- Job: gives one deck screw a thread at the end of a robot's hull, where the wall is too thin to be tapped.
- Wall: upright, 5 mm aluminium 5052, part of a welded hull that is painted afterwards. The hull's sides are cut from 10 mm plate of the same alloy.
- Datum: the wall's inner face and its top rim. The screw's axis is upright, 5 mm in from that face.
- Above the rim: a 2 mm gasket, squeezed to 1.7 mm, then an 8 mm deck. The screw is a countersunk M4 x 20.
- The gasket's tab here is 20 mm wide and reaches 12.5 mm in from the wall. Round the screw it needs a flat seat level with the rim.
- Load: the screw's pull, about 1 kN.
- Room: drive units pass close by. Stay within 15 mm of the wall and 30 mm of the rim.
- 40 a year.

The screw ends 20 − 8 − 1.7 = 10.3 mm below the rim, so the lug needs about 12 mm of M4 thread. Tapping the edge of the 5 mm wall would leave 0.5 mm of metal on each side.

A small block welded to the wall solves that. I laser-cut it from offcuts of the 10 mm side plate, which is the same alloy as the wall and welds to it readily. At 10 mm thick, it puts the screw's axis in its middle, 5 mm from the wall, with 3 mm of metal on either side of the thread.

It is 20 mm wide, like the gasket's tab, and 20 mm deep, which leaves 8 mm below the thread and keeps the hole blind. Weld runs on three sides only. The top edge stays free of weld, and the hull lies rim down on a flat table meanwhile, so lug and rim come out level. The thread is tapped after welding, in the deck's jig, so that heat can't shift it.

CAD program (build123d, mm):

```python
"""Deck lug. Welded on three sides, with the hull rim down on a flat table, so that its top lies flush with the rim.
The origin is on the screw's axis, level with the rim and 5 mm in from the wall; y points up, and z square to the wall"""

from build123d import *

WALL = 10  # the hull's side plate, from which the lug is cut; the wall that it is welded to is 5
DECK_THREAD_L, DECK_LUG = 12, 20  # lugs inside the front wall and the stern take the screws along the deck's ends
MAX = (Align.CENTER, Align.CENTER, Align.MAX)


def face_at(origin, normal, x=(1, 0, 0)):
    return Plane(origin, x_dir=x, z_dir=normal)


def drill(face, points, d, depth):
    """Holes into a face. Tapped holes are drawn at the thread's diameter."""
    with Locations(face):
        with Locations(*points):
            Cylinder(d / 2, depth, align=MAX, mode=Mode.SUBTRACT)


with BuildPart() as lug:
    Box(DECK_LUG, DECK_LUG, WALL, align=(Align.CENTER, Align.MAX, Align.CENTER))
    drill(face_at((0, 0, 0), (0, 1, 0)), [(0, 0)], 4, DECK_THREAD_L)

result = lug.part
```
